In a robot joint, this part carries torque from a strain wave gear's flexible cup to the output flange and lets strain gauges measure it: 345 N m rated, 500 N m peak. Measured from the cup's seat toward the output, a crossed roller bearing's inner ring (90 mm bore) lies from 4 to 20 mm and must be clamped between this part and the flange, which is held by twelve M5 screws on an 82.6 mm circle, the first at 15°, and located by two 5 mm dowels on that circle at 0° and 180°. The cup has a 32 mm bore and eight M8 screws on a 50 mm circle from 22.5°, a 25 mm tube is bonded through the centre, grease fills the cup's side but must not reach the gauges, and 600 are needed a year.

The gauges want a few hundred microstrain at rated torque, while everything else should stay stiff. I therefore join hub and rim by only four shear beams, 12 mm wide, 3.2 mm thick and 4.3 mm long, at 34 mm radius. Each carries 345 / (4 x 0.034) = 2540 N, a mean shear of 66 MPa, which gives about 430 microstrain at 45°.

17-4PH bar, bought already aged, is strong and needs no heat treatment that could warp the beams. The body is turned. Four curved windows are then milled through, and a ring groove behind them sets the beams' thickness. A 5 mm O-ring cord squeezed into that 4.3 mm groove keeps the grease from the gauges.

A 102 mm collar bears on the bearing ring's rear face. The rim stops 2 mm short of its front face, so the flange clamps the ring and not the sensor. The M5 and M8 threads go right through, and a 32 mm pilot centres the cup. Grease could creep along those threads to the gauges, so every screw goes in with a compound that locks and seals its thread.

The model, in OpenSCAD:

```openscad
/* Large torque sensor. The cup's seat lies at z = 30, and the output toward -z.

Of bar that is sold aged to H1025. Hub and rim are joined only by four thin shear beams, whose gauges see about 400 to 600 microstrain
at rated torque. An O-ring in the groove behind the beams keeps the gear's grease from them, and carries no torque. */

$fn = 96;
fn_large = 360;
eps = 0.01;

lead_in = 0.4;
snug = 0.005;
cup_pilot = 3;
dowel = 10;
window_step = 0.2;  // a torque sensor's windows are this much narrower than the groove behind them

pin = 5;
roller_bore = 90;
roller_width = 16;
roller_z = 10;
seal_bore = 102;
rim_r = 37.5;
hub_r = 30.5;
hub_width = 11;
boss_bore = 32;
tube = 25;

// a torque sensor's shear beam
beam_width = 12;
beam_thick = 3.2;
beam_length = 4.3;

// circles of screws: m, count, r, start
rim = [5, 12, 41.3, 15];
cup = [8, 8, 25, 22.5];

// z runs from the seam on the output's side into the joint
rim_z = roller_z + 2;
roller_end = roller_z + roller_width;
cup_z = roller_end + 4;
beam_z = cup_z - hub_width;
beam_r = round((rim_r + hub_r) / 2);

back = cup_z - 1;
pilot_r = boss_bore / 2 - snug;
top = cup_z + cup_pilot;
floor_z = beam_z + beam_thick;
margin = asin((beam_width + beam_length - window_step) / 2 / beam_r);

section = [
    [tube / 2, beam_z, lead_in],
    [rim_r, beam_z],
    [rim_r, rim_z],
    [roller_bore / 2, rim_z, lead_in],
    [roller_bore / 2, roller_end],
    [seal_bore / 2, roller_end],
    [seal_bore / 2, back, lead_in],
    [hub_r, back],
    [hub_r, cup_z],
    [pilot_r, cup_z],
    [pilot_r, top, lead_in],
    [tube / 2, top, lead_in]
];

function polar(r, angle) = [r * cos(angle), r * sin(angle)];
function corner(p) = [p[0], p[1]];
function toward(a, b, d) = a + (b - a) * d / norm(b - a);

// The corners [r, z] of a section; a third number chamfers that corner.
function chamfered(section) = let (n = len(section)) [
    for (i = [0 : n - 1])
        let (
            here = corner(section[i]),
            before = corner(section[(i + n - 1) % n]),
            after = corner(section[(i + 1) % n]),
            c = section[i][2]
        )
        each len(section[i]) > 2
            ? [toward(here, before, c), toward(here, after, c)]
            : [here]
];

module ring_of(ring) {
    for (k = [0 : ring[1] - 1])
        rotate([0, 0, ring[3] + k * 360 / ring[1]])
            translate([ring[2], 0, 0])
                children();
}

// A slot along an arc about the origin, with round ends.
module slot_arc(r, width, start, end, steps = 64) {
    w = width / 2;
    polygon(concat(
        [for (k = [1 : steps - 1]) polar(r + w, start + (end - start) * k / steps)],
        [for (k = [0 : 48]) polar(r, end) + polar(w, end + 180 * k / 48)],
        [for (k = [1 : steps - 1]) polar(r - w, end - (end - start) * k / steps)],
        [for (k = [0 : 48]) polar(r, start) + polar(w, start + 180 + 180 * k / 48)]
    ));
}

// A reamed seat going up from z = 0, with the drill's deeper hole and tip.
module reamed_hole(d, depth) {
    r = (d - 0.2) / 2;
    rotate_extrude()
        polygon([
            [0, -eps], [d / 2, -eps], [d / 2, depth], [r, depth],
            [r, depth + 1], [0, depth + 1 + 0.6 * r]
        ]);
}

module torque_sensor() {
    difference() {
        rotate_extrude($fn = fn_large)
            polygon(chamfered(section));

        // windows between the beams
        for (quarter = [0 : 3])
            translate([0, 0, beam_z - eps])
                linear_extrude(height = hub_width)
                    slot_arc(beam_r, beam_length - window_step,
                             90 * quarter + margin, 90 * (quarter + 1) - margin);

        // groove behind the beams
        rotate_extrude($fn = fn_large)
            translate([beam_r - beam_length / 2, floor_z])
                square([beam_length, back - floor_z + eps]);

        translate([0, 0, rim_z - eps])
            ring_of(rim)
                cylinder(d = rim[0], h = back - rim_z + 2 * eps);

        translate([0, 0, beam_z - eps])
            ring_of(cup)
                cylinder(d = cup[0], h = hub_width + 2 * eps);

        // Two dowels carry the torque from the sensor to the output flange.
        for (side = [-1, 1])
            translate([side * rim[2], 0, rim_z])
                reamed_hole(pin, dowel / 2);
    }
}

torque_sensor();
```
